A robot's thigh hangs from its hip by a fork. The front arm of the fork is driven; design the rear one, which only follows. The datum is the hip's roll axis, in the plane of the part's inner face.
- Bearing 10 x 19 x 5 mm on a fixed stub. It begins in the datum plane and reaches 5 mm outward. The part must hold its outer ring.
- Thigh module: its flat side lies in the same plane, with M3 threads 20 mm either side of the centre line, 47.5 and 82.5 mm below the axis.
- The thigh's cover is held by two M2 screws, 10 mm either side, 18 mm below.
- About 510 N up or down through the bearing, when a landing and the hip's full torque coincide.
- Room: 21 mm round the axis above, and 10 mm outward.
- 400 a year, in dry rooms.

Up and down, 510 N is little for a metal plate, so the bearing's seat decides the shape more than strength does. A 4 mm plate of 6061-T6 is enough everywhere else, but the bearing is 5 mm wide and needs a lip behind it. I raise a 24 mm boss to 6 mm, milled from the same blank. It leaves 2.5 mm of wall round the ring and a 1 mm lip.

The seat is bored 0.01 mm tight, so the outer ring cannot creep.

Round the axis the plate has a 19 mm radius, inside the room given. Below, it widens to 48 mm to reach the module's four screws, which are countersunk. A 24 × 36 mm window between them saves weight: 24 × 4 mm of metal remains beside it, and 510 N puts less than 10 MPa there, even across the screw holes. The cover's threads are tapped straight into the plate.

CAD program (build123d, mm):

```python
"""Thigh idler cheek."""

import math
from types import SimpleNamespace as Sizes
from build123d import *

HIP_Z = 330
THIGH_YAW_Z = 240
CLEAR = {1.6: 1.8, 2: 2.2, 2.5: 2.7, 3: 3.2}  # close clearance holes
SUNK_HEAD = {2: 4.48, 2.5: 5.6, 3: 6.72}
LEAD_IN = 0.3
PROUD = 1.5
END_PLAY = 0.3
CARRIER_T = 2
BOND = 0.02
IDLER = (10, 19, 5)
IDLER_PRESS, IDLER_LIP, IDLER_BOSS = 0.01, 1, 24  # of the outer ring in its seat; behind that ring; across the boss that a cheek needs for it
PARTITION = 1.5
LEAD_ANGLE = -30
ROTOR_MAGNET, OUTPUT_MAGNET = (9, 13, 1), (4, 2)  # bore, outside and thickness; outside and length
COARSE = Sizes(name="Joint", m=0.5, ring=60, shift=-0.3, thin=0.025, closes=0.014, od=34, press=0.07, pin=4, pin_hole=3.98, rod=1.5, vent=1.3, widths=(3.5, 6), pins=(6, 18))  # the legs' gear set
NARROW = Sizes(**vars(COARSE) | dict(name="Arm", widths=(2.5, 4), pins=(5, 15)))
FINE = Sizes(name="Neck", m=0.3, ring=65, shift=-0.3, thin=0.018, closes=0.01, od=24, press=0.05, pin=3, pin_hole=2.98, rod=1, vent=0.8, widths=(2.5, 4), pins=(5, 12))
SIX = Sizes(sun=12, planet=24, count=3, sun_shift=0.3, planet_shift=-0.3, orbit=9)  # 6 : 1
FIVE = Sizes(sun=15, planet=22, count=3, sun_shift=0.32, planet_shift=-0.06, orbit=9.375)  # 5 : 1 in the same ring
NECK_FIRST = Sizes(sun=13, planet=26, count=3, sun_shift=0.3, planet_shift=-0.3, orbit=5.85)  # 6 : 1
NECK_SECOND = Sizes(sun=15, planet=25, count=4, sun_shift=0.3, planet_shift=-0.3, orbit=6)  # 16 : 3
XT30 = Sizes(name="Joint", body=(13.6, 9, 5.2), grip=7.5)  # AMASS XT30 (2+2), right-angled
NECK_PLUG = Sizes(name="Neck", body=(8.3, 4.8, 3.5), grip=5, pitch=1.5)  # Molex Pico-SPOX
JOINT_BOARD = Sizes(name="Joint driver board", d=44, t=1, z=7, head="pan", screw=2, screw_length=5, screw_x=19, plug=XT30, mouth=20.5)
ARM_BOARD = Sizes(**vars(JOINT_BOARD) | dict(name="Arm driver board", d=38.5, screw_x=16.5))
NECK_BOARD = Sizes(name="Neck driver board", d=28, t=0.8, z=5.1, head="cap", screw=1.6, screw_length=4, screw_x=11.3, plug=NECK_PLUG, mouth=13.6)
LEG = Sizes(name="Leg", side=50, length=47, rear=9.5, floor=1.5, front=11, spigot=45, gears_z=24, set=COARSE, stages=(SIX, SIX), board=JOINT_BOARD,
            bell=40, stator=35, stack=7, coil=1.2, wire=1.1, wire_pitch=1.9, bell_z=10.2, hub=11, rotor_bearing=(4, 8, 3), bearing=(25, 41, 8), collar=1.2, rod=32,
            tie=2.5, tie_at=(21.5, 15), tie_length=40, screw=3, across=20, row=6, deep=7.2, yoke=7, bolts=6, circle=9, pilot=8, rated=4, peak=16, rpm=60)
ARM = Sizes(name="Arm", side=44, length=41, rear=9.5, floor=1.5, front=11, spigot=39.5, gears_z=21.5, set=NARROW, stages=(FIVE, SIX), board=ARM_BOARD,
            bell=36.5, stator=32, stack=6, coil=1, wire=0.9, wire_pitch=1.7, bell_z=10.2, hub=11, rotor_bearing=(4, 8, 3), bearing=LEG.bearing, collar=0.7, rod=26,
            tie=2, tie_at=(19, 13.5), tie_length=35, screw=2.5, across=17, row=4, deep=6.5, yoke=6, bolts=6, circle=9, pilot=8, rated=2, peak=10, rpm=75)
NECK = Sizes(name="Neck", side=32, length=34, rear=7.5, floor=1.2, front=7, spigot=29, gears_z=18, set=FINE, stages=(NECK_FIRST, NECK_SECOND), board=NECK_BOARD,
             bell=26, stator=22, stack=5, coil=0.8, wire=0.7, wire_pitch=1.45, bell_z=8.2, hub=8.5, rotor_bearing=(3, 6, 2.5), bearing=(20, 27, 4), collar=1.2, rod=24,
             tie=1.6, tie_at=(13.6, 9.2), tie_length=30, screw=2, across=12.5, row=3.5, deep=5, bolts=4, circle=7, pilot=6, rated=0.6, peak=3.7, rpm=110)
for u in (LEG, ARM, NECK):  # what follows from them
    u.half, u.face, u.room = u.side / 2, u.length + PROUD, u.spigot / 2 - 1
    u.magnet_z = u.bell_z - ROTOR_MAGNET[2]  # the faces of both encoder magnets
    u.shaft_z = u.magnet_z + OUTPUT_MAGNET[1] + 0.5
    u.stack_z = u.bell_z + 1.3 + u.coil
    u.hub_z = u.shaft_z + 1.2
    u.seat_z = u.hub_z + 1.1  # the rear rotor bearing
    u.wall_z = u.gears_z - PARTITION
    u.wire_r = u.room + 0.2 + u.wire / 2
    u.wires = [LEAD_ANGLE + math.degrees(k * u.wire_pitch / u.wire_r) for k in range(-2, 3)]  # three phases between the thermistor's two
    u.rotor_seat = round(u.rotor_bearing[1] + BOND, 2)
    u.first_z = u.gears_z + 0.4
    u.carrier_z = u.first_z + u.set.widths[0] + END_PLAY
    u.second_z = u.carrier_z + CARRIER_T + END_PLAY
    u.flange_z = u.second_z + u.set.widths[1] + END_PLAY
    u.bearing_z = u.flange_z + u.collar
    u.retainer_z = u.bearing_z + u.bearing[2]
    u.front_z = u.length - u.front
    u.along = u.length / 2 - u.row  # the side holes, from the middle of the case
    a, b = u.tie_at
    u.case, u.ties = u.name, [(a, b), (-b, a), (-a, -b), (b, -a)]
    u.output = [(u.circle * math.cos(t), u.circle * math.sin(t)) for t in ((k + 0.5) * math.tau / u.bolts for k in range(u.bolts))]
CHEEK = 4
THIGH_CHEEK_R, TONGUE_SCREWS = 19, (10, -18)
THIGH_MODULE_Z = THIGH_YAW_Z + LEG.face - LEG.length / 2  # middle of the yaw module's case
LEG.fork, ARM.fork = (7.5, 14.5), (6.5, 12.5)  # the screws and the dowels in the end of a yoke, from its middle


def grid(xs, ys):
    return [(x, y) for x in xs for y in ys]


def both(v):
    return (-v, v)


def lathe(profile):
    """The solid that a closed run of (radius, z) sweeps about z."""
    return Solid.revolve(Face(Wire.make_polygon([(r, 0, z) for r, z in profile])), 360, Axis.Z)


def drill(plane, spots, d, depth, head=None):
    """Holes from a plane into the piece, ending in the drill's point. head: ("sunk", d) or ("cap", d, depth)."""
    mouth = [(d / 2, 0)] if not head else [(head[1] / 2, 0), (d / 2, (d - head[1]) / 2)] if head[0] == "sunk" else [(head[1] / 2, 0), (head[1] / 2, -head[2]), (d / 2, -head[2])]
    hole = lathe([(0, 0), *mouth, (d / 2, -depth), (0, -depth - 0.18 * d)])
    add([plane.location * Pos(*spot) * hole for spot in spots], mode=Mode.SUBTRACT)


def sunk_holes(plane, spots, d, depth):
    drill(plane, spots, CLEAR[d], depth, ("sunk", SUNK_HEAD[d]))


def top(z):
    return Plane.XY.offset(z)


def rod(d, start, end):
    way = Vector(end) - Vector(start)
    return Solid.make_cylinder(d / 2, way.length, Plane(start, z_dir=way))


def bolt_spots(u, quarter=False):
    return [(y, x) for x, y in u.output] if quarter else u.output


def output_seat(u, t, quarter=False):
    """The pilot's bore and the countersunk holes for a module's output."""
    add(lathe([(0, 0), (u.pilot / 2 + LEAD_IN, 0), (u.pilot / 2, LEAD_IN), (u.pilot / 2, t), (0, t)]), mode=Mode.SUBTRACT)
    sunk_holes(top(t), bolt_spots(u, quarter), u.screw, t)


def idler_seat(t, bearing=IDLER):
    """An N7 seat for an idler bearing, with a lip behind its outer ring. A plate that is too thin for it gets a boss."""
    r, w = (bearing[1] - IDLER_PRESS) / 2, bearing[2]
    if t < (end := w + IDLER_LIP):
        add(rod(IDLER_BOSS, (0, 0, t), (0, 0, end)))
    add(lathe([(0, 0), (r + LEAD_IN, 0), (r, LEAD_IN), (r, w), (r - IDLER_LIP, w), (r - IDLER_LIP, end + t), (0, end + t)]), mode=Mode.SUBTRACT)


def seat(u, t, idler, quarter=False):
    idler_seat(t) if idler else output_seat(u, t, quarter)


def tapped(t, spots, d):
    drill(top(t), spots, d, t)


THIGH_SPOTS = grid(both(LEG.across), [THIGH_MODULE_Z - HIP_Z + v for v in both(LEG.along)])
TONGUE_SPOTS = grid(both(TONGUE_SCREWS[0]), TONGUE_SCREWS[1:])
idler = True

r, w, high, low = THIGH_CHEEK_R, LEG.across + 4, THIGH_SPOTS[1][1] + 4, THIGH_SPOTS[0][1] - 4
with BuildPart() as cheek:
    with BuildSketch() as outline:
        Circle(r)
        Polygon((-r, 0), (-r, high + 5), (-w, high), (-w, low), (w, low), (w, high), (r, high + 5), (r, 0), align=None)
        fillet([v for v in outline.vertices() if v.Y < -1], 3.2)
        with Locations((0, THIGH_MODULE_Z - HIP_Z + 3)):
            RectangleRounded(24, 36, 6, mode=Mode.SUBTRACT)
    extrude(amount=CHEEK)
    seat(LEG, CHEEK, idler)
    sunk_holes(top(CHEEK), THIGH_SPOTS, 3, CHEEK)
    tapped(CHEEK, TONGUE_SPOTS, 2)

result = cheek.part
```
